Behind this closure are the plugs that a fitter parts to change a belt in a robot's elbow. It shuts the rear end of a round aluminium barrel, 128 mm outside and 100 inside. The end face has five M4 threads on a 111 mm circle, the first at 54°, and takes a flat rubber gasket 1 mm thick.

The elbow swings in a paint booth, so wet mist settles on it and is wiped off with a rag; nothing should snag that or a passing hose. It sees no load beyond knocks and the gasket's squeeze. Every gram here is carried by the shoulder. It may stand up to 20 mm beyond the barrel. Figure on 300 a year.

The part is round and has to stay flat on a gasket between five screws, so I turn it from 6061-T6 and paint it. At this quantity that needs no tooling.

A spigot 99.8 across and 3 long centres it in the 100 mm bore. The outside matches the barrel at 128, then slopes in over the last 9 of its 16 mm height, with 6 mm roundings, so a rag or hose slides over.

The screws sit in 8 mm counterbores with 6 of metal under their heads, which puts the heads below the surface. The inside is hollowed 13 deep and 89.8 wide. That takes out about 82 cm³, or 220 g, and leaves a 6 mm crown. The rim outside the hollow stays thick, and that keeps the gasket evenly pressed.

The model, in CadQuery:

```python
"""Elbow cap."""

import cadquery as cq

LEAD_IN = 0.5
CLEARANCE = {3: 3.4, 4: 4.5, 5: 5.5, 6: 6.6, 8: 9, 10: 11, 16: 18}
BARREL = 128
BARREL_MOUTH = 100
CAP_THICK, CAP_SEAT = 16, 6
SCREW_CIRCLE, SCREW_COUNT, SCREW_SIZE, SCREW_START = 111, 5, 4, 54

r, spigot = BARREL / 2, BARREL_MOUTH / 2 - 0.1
outside = [
    (spigot - LEAD_IN, -3),
    (spigot, LEAD_IN - 3),
    (spigot, 0),
    (r - 0.5, 0),
    (r, 0.5),
    (r, 7),
    (r - 9, CAP_THICK),
]
section = [
    (0, CAP_THICK - 6),
    (spigot - 5, CAP_THICK - 6),
    (spigot - 5, -3),
    *outside,
    (0, CAP_THICK),
]


def rim_at(*heights):
    return lambda e: e.geomType() == "CIRCLE" and any(abs(e.Center().z - z) < 0.01 for z in heights)


cap = (
    cq.Workplane("XZ")
    .polyline(section)
    .close()
    .revolve(360, (0, 0), (0, 1))
)
cap = cap.edges().filter(rim_at(7, CAP_THICK)).fillet(6)
cap = cap.edges().filter(rim_at(CAP_THICK - 6)).fillet(2)

# screws
cap = (
    cap.copyWorkplane(cq.Workplane("XY", origin=(0, 0, CAP_THICK)))
    .polarArray(SCREW_CIRCLE / 2, SCREW_START, 360, SCREW_COUNT)
    .cboreHole(CLEARANCE[SCREW_SIZE], 8, CAP_THICK - CAP_SEAT)
)

result = cap
```
